Base plate of a screw-driven lift, 300 a year. Datum: screw axis, +x toward the mast.

- Screw bearing on top: 63 mm pilot, 79 mm square flange with its corners cut by 10 mm (98.6 mm across them), four M8 on an 80 mm circle at 45°. It must sit square; the screw pulls up or down with 7 kN.
- Base pads below: M12 at x = −90, 60, 210 and 340, y = ±128.
- Mast shoes above: M10 at x = 240 and 310, y = ±128.
- Servo, 80 mm square with a plug on its +x side that reaches 58 mm from the servo's axis, rises through at x = 260. Its carrier hangs below on M10 screws at 260 ± 45, ±62 and moves ±6 mm along x.
- Rails, their blocks and the mast's edges pass down at x = 125 to 185, beyond y = ±115.
- A belt between screw and servo must be changed from above.
- Four nut-plate screws, 90 mm from the axis at 22.5° and every 90° on, are tightened from below.

The bearing's seat has to stay true, so nothing is welded to this plate. It is laser-cut from 15 mm S235, then drilled, and only the seat is milled: 104 mm across and 2 mm deep, with a fitted 63 mm bore.

When the screw pulls up, the plate bends between the M12 rows. Half of 7 kN on 100 mm gives 350 Nm; at the weakest section between them about 115 mm of width is left, counted at 13 mm thickness, so roughly 110 MPa.

The other openings follow the neighbours. A 100 mm square window lets the belt through, a 114 x 86 mm one the servo with its plug, and four slots give the carrier its 12 mm of travel. Notches at both edges clear rails and blocks. Three 24 mm holes admit the driver for the nut plate; its fourth screw is reached through the belt window. Four 9 mm holes hold the plate down on the mill.

The part in FreeCAD (millimetres):

```python
"""Lift foot. Nothing is welded to it, so the bearing's seat stays as it is milled."""

import FreeCAD as App
import Part
from FreeCAD import Vector
from math import cos, radians, sin

STOCK_FIT = 0.04
COLUMN = 220
LIFT_T = 15
SKIM = 2
LIFT_X0, LIFT_X1, LIFT_HALF = -120, 385, 148
RAIL_Y = 145
BLOCK_W = 60
BLOCK_H = 45
CARRIAGE_X = COLUMN / 2 + LIFT_T
MAST_X = CARRIAGE_X + BLOCK_H
MAST_HALF = 165
SHOE_PAIRS, SHOE_PITCH = (225, 325), 30
MOTOR_X = 260
CLEAR = {10: 11}


def polar(r, angle, z=0):
    return Vector(r * cos(radians(angle)), r * sin(radians(angle)), z)


def circle_of(pcd, n, z=0):
    """n places on a pitch circle, half a step off the x axis."""
    return [polar(pcd / 2, (k + 0.5) * 360 / n, z) for k in range(n)]


def grid(a, b):
    return [(i * a / 2, j * b / 2) for i in (-1, 1) for j in (-1, 1)]


def block(xs, ys, zs, radius):
    (x0, x1), (y0, y1), (z0, z1) = sorted(xs), sorted(ys), sorted(zs)
    box = Part.makeBox(x1 - x0, y1 - y0, z1 - z0, Vector(x0, y0, z0))
    upright = [e for e in box.Edges if e.BoundBox.XLength < 0.001 and e.BoundBox.YLength < 0.001]
    return box.makeFillet(radius, upright)


def rods(places, d, z0=-1, z1=LIFT_T + 1):
    return [Part.makeCylinder(d / 2, z1 - z0, Vector(x, y, z0)) for x, y in places]


def slot(x, y, slide, d):
    """Upright slot along x, slide between the centres of its ends."""
    r, h = d / 2, slide / 2
    a, b = Vector(x - h, y - r, -1), Vector(x + h, y - r, -1)
    c, e = Vector(x + h, y + r, -1), Vector(x - h, y + r, -1)
    wire = Part.Wire([
        Part.LineSegment(a, b).toShape(),
        Part.Arc(b, Vector(x + h + r, y, -1), c).toShape(),
        Part.LineSegment(c, e).toShape(),
        Part.Arc(e, Vector(x - h - r, y, -1), a).toShape(),
    ])
    return Part.Face(wire).extrude(Vector(0, 0, LIFT_T + 2))


PAD_Y = 128
FOOT_BOLTS = [(x, side * PAD_Y) for side in (-1, 1) for x in (-90, 60)]
MAST_BOLTS, SHOE_SCREWS = ([(x + out * way * SHOE_PITCH / 2, side * PAD_Y) for side in (-1, 1) for x, way in zip(SHOE_PAIRS, (-1, 1))] for out in (1, -1))
LIFT_SCREWS = FOOT_BOLTS + MAST_BOLTS
MOTOR_PLATE_SLIDE = 12
BEARING_SCREWS = [(p.x, p.y) for p in circle_of(80, 4)]
MOTOR_PLATE_SCREWS = grid(90, 124)
FK25_PILOT, FK25_SEAT = 63, 104
COLUMN_FLANGE_PCD, COLUMN_FLANGE_N, COLUMN_FLANGE_M = 180, 8, 10
TOP_SCREWS = circle_of(COLUMN_FLANGE_PCD, COLUMN_FLANGE_N)
NUT_PLATE_SCREWS = TOP_SCREWS[::2]
BELT_WINDOW_X, BELT_WINDOW_SIDE = 110, 100
SERVO_WAY, DRIVER_HOLE = ((-48, 66), (-43, 43)), 24
MAST_BACK = MAST_X + LIFT_T
CLAMP_HOLE = 9  # for holding down on the mill
FOOT_CLAMPS = grid(170, 170)


def lift_foot_bores():
    """Drilled holes; threads are plain, at the major diameter."""
    return rods(BEARING_SCREWS, 8) + rods(SHOE_SCREWS, COLUMN_FLANGE_M) + rods(FOOT_CLAMPS, CLAMP_HOLE)


def lift_foot_blank():
    """The belt is changed through the window; the slots tension it. Rails and blocks go down into the notches."""
    part = block((LIFT_X0, LIFT_X1), (-LIFT_HALF, LIFT_HALF), (0, LIFT_T), 8)
    holes = rods(LIFT_SCREWS, 14) + rods([(0, 0)], FK25_PILOT - 0.8) + rods([(p.x, p.y) for p in NUT_PLATE_SCREWS], DRIVER_HOLE)
    part = part.cut(holes + lift_foot_bores())

    through = (-1, LIFT_T + 1)
    half = BELT_WINDOW_SIDE / 2
    (x0, x1), ys = SERVO_WAY
    openings = [
        block((BELT_WINDOW_X - half, BELT_WINDOW_X + half), (-half, half), through, 20),
        block((MOTOR_X + x0, MOTOR_X + x1), ys, through, 5),
    ]
    openings += [slot(MOTOR_X + x, y, MOTOR_PLATE_SLIDE, CLEAR[10]) for x, y in MOTOR_PLATE_SCREWS]
    for side in (-1, 1):
        openings.append(block((CARRIAGE_X - 5, MAST_BACK + 5), (side * (RAIL_Y - BLOCK_W / 2 - 3), side * MAST_HALF), through, 5))
    return part.cut(openings)


part = lift_foot_blank()
part = part.cut(rods([(0, 0)], FK25_SEAT, LIFT_T - SKIM))
part = part.cut(rods([(0, 0)], FK25_PILOT + STOCK_FIT))

result = part.removeSplitter()
Part.show(result)
```
